- One of a pair that clamps a hardened, ground steel star in a robot brake's slip clutch. The star is Ø32 where it is gripped.
- When the brake catches, the star stops and the pair slips past it with the shaft, from up to 800 rpm. This happens only in emergencies.
- Shaft: Ø19.96, with two flats 17.92 mm apart. The part must turn with it but slide along it.
- An 80 N disc spring, 31.7 × 20.4, or a circlip backs it.
- With a lasting paste the friction should stay near 0.15. Each part then carries 0.16 N m, and 0.25 N m in the stiffest clutch.
- Up to 1 mm of height is free for each.
- 12,000 a year.

Against hardened steel the mating face should be a softer metal that doesn't seize, so phosphor bronze. A flat ring with a shaped hole is stamped from hard strip in one stroke, which suits 12,000 a year.

It is Ø32, the same as the star's hub, so the whole clamped face works. The 80 N spreads over about 480 mm², or 0.17 MPa, and wear stays slow.

The hole is Ø20.2 with two flats 18.1 mm apart. That leaves 0.18 mm across the shaft's flats: loose enough to slide under the spring, close enough to drive. At 0.25 N m the flats' ends push with about 250 / 8.8 = 28 N, which 0.8 mm of bronze carries easily.

The part in FreeCAD (millimetres):

```python
"""Small friction washer."""

import FreeCAD as App
import Part
from FreeCAD import Vector

# motor, bearings and seal (bore, outside, width)
rear_bearing = (20, 27, 4)
tail_flats = 18
# slip clutch of the brake
clutch_d = 32
washer_t = 0.8
tail_d = rear_bearing[0]

washer = Part.makeCylinder(clutch_d / 2, washer_t)
bore = Part.makeCylinder(tail_d / 2 + 0.1, washer_t)
width = tail_flats + 0.1
flats = Part.makeBox(width, 2 * tail_d, washer_t, Vector(-width / 2, -tail_d, 0))

result = washer.cut(bore.common(flats))
Part.show(result)
```
